Snips must open by themselves after each cut. This spring drives their two handles apart.

Origin: the handle pivot, midway between the handles; x to the rear.

- A 6 mm screw passes through the pivot. Between the handles' ears there is 5.1 mm along its axis.
- Each handle is a channel, 6.3 to 9.2 mm wide inside and 2.1 mm offset from the other, open toward the centre line and running back to x = 164. At x = 133 the inside of its rounded back is 24.5 mm from the centre line.
- Blade tails fill the channels up to x = 35 and come within 2.2 mm of the centre line.
- The handles open 33° from shut and close 2° further.
- Torque: at least 150 N·mm wide open and 400 N·mm shut; never above 1,300 N·mm.
- 50,000 cycles. No stress relief after forming.
- 100,000 a year; oiled, damp surroundings.

Only 5.1 mm is free at the pivot, so I use a torsion spring of 1.9 mm spring steel wire with about one and a half turns, 4.9 mm high. Its 11 mm mean diameter clears the screw.

That coil alone is too stiff: about 40 N·mm per degree, which would overstress the wire within the handles' swing. The legs therefore share the bending. Each dips toward the centre line to pass the blade tail, turns up behind it, and runs along its channel to a 5 mm foot that starts 133 mm behind the pivot.

I estimate 15.7 N·mm per degree for the whole spring. With 12° of wind left at the open stop it gives 190 N·mm there, about 700 shut and 738 at the closing stop. The coil then sees 1,260 MPa. Without stress relief that is high, so the 50,000 cycles need a test.

The program draws the spring as it sits with the handles shut, already wound by 45°. Formed to that shape it would not push at all when shut. It must be formed 45° wider between the feet, as seen from the pivot: each leg bent outward 6° more under the blade tail and 8° more where it turns along the channel, and the coil's two ends about 25° further apart.

CAD program (CadQuery, mm):

```python
"""Spring, drawn as it sits with the handles shut: wound 45 degrees from its free form."""

import math
import cadquery as cq

PIVOT = (22.5, 0)  # handle pivot, from the blade pivot; so are the handle's rows below: (x, y of the back, width)
PLAY = 0.1
BLADE_T = 7
SHEET = 2
CHANNEL = BLADE_T + 2 * PLAY
WIDTH = CHANNEL + 2 * SHEET
FLARE = [(10, 26.6, WIDTH), (78.5, 21.7, WIDTH), (82.5, 21.6, 13.2)]
SHANK = [FLARE[-1], (101, 23.5, 12.7), (119, 25.4, 12.2), (137, 26.4, 11.7), (155, 26.5, 11.2), (173, 27.1, 10.7), (191, 28.8, 10.2)]
STAGGER = SHEET + PLAY  # the ears interleave
WIRE, COIL_R, COIL_PITCH = 1.9, 5.5, 1.92
LEG_LEAN, LEG_L, LEG_R, FOOT_L = 14, 28, 5, 5
HOCK = (45, 12)  # from the coil's centre; here the leg turns to run along the channel
COIL_TURNS = 1.5 + LEG_LEAN / 180
COIL_H = COIL_TURNS * COIL_PITCH


def spring_leg():
    """The centre line of the upper leg: under the blade tail, up behind it, and along the channel until its foot lies in the back."""
    x, back, width = SHANK[4]
    seat = math.sqrt((width - 2 * SHEET - WIRE) ** 2 - (COIL_H - STAGGER) ** 2) / 2
    lean = cq.Location((0, 0, 0), (0, 0, 1), -LEG_LEAN)
    hip, knee = [cq.Vector((lean * cq.Location((u, COIL_R, 0))).toTuple()[0]) for u in (0, LEG_L)]
    heel = cq.Vector(x - PIVOT[0], back - width / 2 + seat, 0)
    points = [hip, knee, cq.Vector(*HOCK, 0), heel, heel + cq.Vector(FOOT_L, 0, 0)]
    return cq.Wire.makePolygon(points).fillet(LEG_R).translate(cq.Vector(0, 0, COIL_H / 2))


leg = spring_leg()
coil = cq.Wire.makeHelix(
    COIL_PITCH, COIL_H, COIL_R, center=cq.Vector(0, 0, -COIL_H / 2), lefthand=True
).rotate(cq.Vector(0, 0, 0), cq.Vector(0, 0, 1), LEG_LEAN - 90)
lower_leg = leg.rotate(cq.Vector(0, 0, 0), cq.Vector(1, 0, 0), 180)
path = cq.Wire.assembleEdges([*lower_leg.Edges(), *coil.Edges(), *leg.Edges()])

result = (
    cq.Workplane(cq.Plane(origin=path.positionAt(0), normal=path.tangentAt(0)))
    .circle(WIRE / 2)
    .sweep(path, transition="transformed")
)
```
